Three cords cross the flat top of an 80 mm wide steel beam on their way into a simulator's base, and this part holds them down side by side. Measured along the beam from the part's middle, a 14 mm mains cord lies at +14 mm and two 9.5 mm cords lie at 0 and -12 mm, while the beam offers two M4 threads at +30 and -30 mm on the same line. Glands further in take any pull on the cords, so only their springiness and an occasional knock act here, indoors, and 20 pieces a year are needed.

The job is to bridge three cords of two sizes with almost no load, 20 times a year. That does not pay for a mould, so the clamp is sintered from PA12 powder, which also needs no supports in the channels.

It is a block of 72 × 20 × 18 mm with three channels open to the beam. Each channel is 0.2 mm wider and higher than its cord, so the block seats on the beam and keeps the cords in place without crushing them. The 14 mm cord sets the height: 14.2 mm of channel leaves a 3.8 mm roof. The cord spacing leaves walls of about 2 mm between the channels.

Two 4.5 mm holes, 60 mm apart, take the M4 screws through solid ends that stand on the beam. The upright corners have a 4 mm radius.

The model, in CadQuery:

```python
"""Cord clamp. Holds the three cords down on top of the beam."""

import cadquery as cq

CLEAR = {3: 3.4, 4: 4.5, 5: 5.5, 6: 6.6, 8: 9, 10: 11}
MAINS_D = 14
CORD_D = 9.5
CORDS = {"mains": (MAINS_D, 14, 1190), "desk": (CORD_D, 0, 1125), "data": (CORD_D, -12, 1060)}  # diameter, place along the beam from the clamp's middle, and a radius that this part does not use
CORD_CLAMP, CORD_CLAMP_PITCH = (20, 72, 18), 60

w, l, h = CORD_CLAMP
part = cq.Workplane("XY").box(w, l, h, centered=(True, True, False)).edges("|Z").fillet(4)

for d, v, _ in CORDS.values():
    part = part.cut(cq.Workplane("YZ").center(v, 0).slot2D(2 * d + 0.4, d + 0.2, 90).extrude(w, both=True))

part = (
    part.faces(">Z")
    .workplane(origin=(0, 0, h))
    .pushPoints([(0, side * CORD_CLAMP_PITCH / 2) for side in (-1, 1)])
    .hole(CLEAR[4])
)

result = part
```
